- Carries one folding arm of a spraying drone; locks it spread and folded 80° up. 1,800 a year; wet.
- Datum: x outward from the pivot, z from mid-height, mm.
- Plates at z ±20, M3 screws at x −45 and −14, y ±16.
- Walls: x −50 behind, y ±40 beside.
- Pivot: 6 shoulder screw at z 11, gripping 38.
- Arm: ears 25.8 wide over their bushes, radius 24.5 about the pivot. Its 38-square collar rests against x 8 when spread, and needs a stop when folded.
- Latch pin: 8 across, flats 5.9 apart, lying across at x −20, z 0; slides 7 inward.
- Its 4.7 spring, 22 long, pushes outward on the pin at x −23, z 0; an M6 × 5 plug backs it.
- Leads pass an 18 × 12 opening, corners 4.5, centred at z −11.
- Peak 41 N m lifts the arm: 2,050 N down on the pin. Prove at double.

The bracket is a fork: two 6 mm cheeks joined by an 18 mm web at the back. It is milled from 6061-T6, with profile and pivot bore cut from one side, so the bore runs in line through both cheeks.

The gap is 26 mm, which gives the ears 0.2 mm of play. Each cheek has a slot, 15 × 6 mm, for the 8 mm pin and its 7 mm travel. The slots are level, so their floors take the load square on: at double load 2,050 N / (6 × 5.4 mm) = 63 MPa on each.

The cheeks' front face at x 8 takes the spread arm's weight. Above it a flat, tilted 10°, stops the folded arm. The nose between them is rounded to 9 mm.

The web holds the spring in a central hole, threaded M6 at the back for its plug. The leads' window lies below, and an equal one above saves weight. Eight M3 threads, 9 mm deep, tie the bracket to both plates.

The model, in CadQuery:

```python
"""Hinge bracket."""

import math
import cadquery as cq

BODY_GAP = 40
PITCH = {3: 0.5, 4: 0.7, 5: 0.8, 6: 1.0, 8: 1.25}
TAP_DRILL = {3: 2.5, 4: 3.3, 5: 4.2, 6: 5.0}
LEAD_IN = 0.5
PIVOT_Z = 11
PIVOT_D = 6
FOLD = 80  # upward, since the arms are longer than the legs: the folded craft stands on its feet
SHOULDER_X, BRACKET_BACK, WEB_FRONT, BRACKET_W, FORK_W = 8, -50, -32, 38, 26
NOSE_FILLET, NOSE_SLOPE, FORK_FILLET = 9, (17, 3), 5.5
BRACKET_SCREWS = [(x, y) for x in (-45, -14) for y in (-16, 16)]
BRACKET_TAP = 9
WINDOW_W, WINDOW_H, WINDOW_Z, WINDOW_FILLET = 18, 12, -11, 4.5
LATCH_X = -20
LATCH_TRAVEL = 7
LATCH_D = 8
LATCH_SLOT_H = 6
LATCH_SLOT_FILLET = 1.6
SPRING_PLUG_L = 5


def tapped(plane, points, size, depth):
    """A blind thread, drilled three pitches deeper."""
    return (
        plane.pushPoints(points)
        .circle(size / 2)
        .extrude(-depth)
        .pushPoints(points)
        .circle(TAP_DRILL[size] / 2)
        .extrude(-(depth + 3 * PITCH[size]))
    )


def bracket_side():
    """The cheeks seen across the arm. Their front takes the spread arm's weight, and a flat above it stops the folded arm."""
    half, fold = BODY_GAP / 2, math.radians(FOLD)
    nose_z = PIVOT_Z + SHOULDER_X * math.tan(fold / 2)
    heel_x = SHOULDER_X - (half - nose_z) * math.tan(fold)
    return (
        cq.Workplane("XZ")
        .polyline([
            (BRACKET_BACK, -half),
            (SHOULDER_X - NOSE_SLOPE[0], -half),
            (SHOULDER_X, NOSE_SLOPE[1] - half),
            (SHOULDER_X, nose_z),
            (heel_x, half),
            (BRACKET_BACK, half),
        ])
        .close()
        .extrude(BRACKET_W / 2, both=True)
        .edges(cq.selectors.NearestToPointSelector((SHOULDER_X, 0, nose_z)))
        .fillet(NOSE_FILLET)
    )


def latch_slot():
    return (
        cq.Workplane()
        .box(LATCH_TRAVEL + LATCH_D, 2 * BRACKET_W, LATCH_SLOT_H)
        .edges("|Y")
        .fillet(LATCH_SLOT_FILLET)
        .translate((LATCH_X - LATCH_TRAVEL / 2, 0, 0))
    )


def fork_gap():
    return (
        cq.Workplane()
        .box(SHOULDER_X - WEB_FRONT + 3 * FORK_FILLET, FORK_W, 2 * BODY_GAP, centered=(False, True, True))
        .edges("|Z")
        .fillet(FORK_FILLET)
        .translate((WEB_FRONT, 0, 0))
    )


def web_window():
    """The lower window passes the arm's leads, the upper saves weight."""
    return (
        cq.Workplane()
        .box(WEB_FRONT - BRACKET_BACK + 1, WINDOW_W, WINDOW_H, centered=(False, True, True))
        .edges("|X")
        .fillet(WINDOW_FILLET)
        .translate((BRACKET_BACK, 0, WINDOW_Z))
    )


window = web_window()
pivot = cq.Workplane("XZ").moveTo(0, PIVOT_Z).circle(PIVOT_D / 2).extrude(BRACKET_W / 2, both=True)
spring = (
    cq.Workplane("YZ", origin=(BRACKET_BACK, 0, 0))
    .circle(TAP_DRILL[6] / 2)
    .extrude(WEB_FRONT - BRACKET_BACK)
    .moveTo(0, 0)
    .circle(6 / 2)
    .extrude(SPRING_PLUG_L + 2)
)
screws = tapped(cq.Workplane("XY", origin=(0, 0, BODY_GAP / 2)), BRACKET_SCREWS, 3, BRACKET_TAP)

result = (
    bracket_side()
    .cut(fork_gap())
    .cut(latch_slot())
    .cut(window)
    .cut(window.mirror("XY"))
    .cut(pivot)
    .faces("<Y or >Y")
    .edges("%CIRCLE")
    .filter(lambda e: math.isclose(e.radius(), PIVOT_D / 2, abs_tol=1e-4))
    .chamfer(LEAD_IN)
    .cut(spring)
    .cut(screws)
    .cut(screws.mirror("XY"))
)
```
